Two straps meet over the back of a patient's hand, one from each side, and have to be closed and opened with one hand by a therapist. Both are soft bands, 25 mm wide and 2 mm thick, with loop pile on both faces. The upper one runs straight for 97 mm from its free end before it bends down beside the hand. Closed as drawn, the two overlap by 83 mm. This piece is sewn under that free end and fastens it to the strap below. The closure may have to carry 100 N along the straps, and should still do so when a larger hand shortens the overlap by 20 mm. It must lie flat and not scratch. 800 are needed yearly.

The straps already carry loop pile, so a strip of hook tape closes them at any length, with no buckle to press on the hand. It is cut to length from 25 mm tape, the straps' own width, and its edges are sealed against fraying.

The length follows from the load. I take 8 N per square centimetre for the grip in shear, so 100 N needs 12.5 cm², which is 50 mm of this tape. The strip is 55 mm long, and its 13.75 cm² hold 110 N. It ends 42 mm before the strap's bend, so it stays flat. At 1 mm thick it adds little height over the hand. The larger hand forbids a much longer strip: with only 63 mm of overlap, the last 12 mm of a 75 mm strip has no strap below it, and the bare hooks face the skin and can scratch. All of the 55 mm stays on the lower strap's pile, with 8 mm to spare, and so keeps its full grip. The grip value has to be confirmed by pulling sewn samples.

The model, in build123d:

```python
"""Hand lap tab."""

import math
from build123d import *

STRAP_T = 2
STRAP_W = 25
HOOK_T = 1
LAP_L = 55  # a larger hand leaves 63 of overlap, and no hooks may reach past it


def sin(degrees):
    return math.sin(math.radians(degrees))


def cos(degrees):
    return math.cos(math.radians(degrees))


def tan(degrees):
    return math.tan(math.radians(degrees))


def folds(rows, thickness=STRAP_T):
    """Walks along a strap's middle, from the origin along +X. Gives the sections of each straight and fold as (plane, skew), and each fold's axis."""
    at, ahead, up = Vector(0, 0, 0), Vector(1, 0, 0), Vector(0, 0, 1)
    stretches, axes, last = [], [], (Plane.YZ, 0)
    for run, turn, radius, skew in rows:
        at += ahead * run
        line = up.cross(ahead) * cos(skew) + ahead * sin(skew)
        start = (Plane(at, line, line.cross(up)), skew)
        stretches.append([last, start])
        if turn:
            middle = radius + thickness / 2
            arm = up * math.copysign(middle, turn)
            centre, drift = at + arm, line * (middle * math.radians(abs(turn)) * tan(skew))
            axis, steps = Axis((0, 0, 0), -line), 4 + int(abs(turn) // 20)
            sections = [(Plane(centre - arm.rotate(axis, turn * k / steps) + drift * (k / steps), line, line.cross(up).rotate(axis, turn * k / steps)), skew) for k in range(steps + 1)]
            stretches.append(sections)
            axes.append(Axis(centre + drift / 2, line))
            last = sections[-1]
            at, ahead, up = last[0].origin, ahead.rotate(axis, turn), up.rotate(axis, turn)
    return stretches, axes


HAND_LAP_TAB = [(LAP_L, 0, 0, 0)]
rows = HAND_LAP_TAB
width = STRAP_W
thickness = HOOK_T

with BuildPart() as part:
    for stretch in folds(rows, thickness)[0]:
        for plane, skew in stretch:
            with BuildSketch(plane):
                Rectangle(width / cos(skew), thickness)
        loft()

result = part.part
```
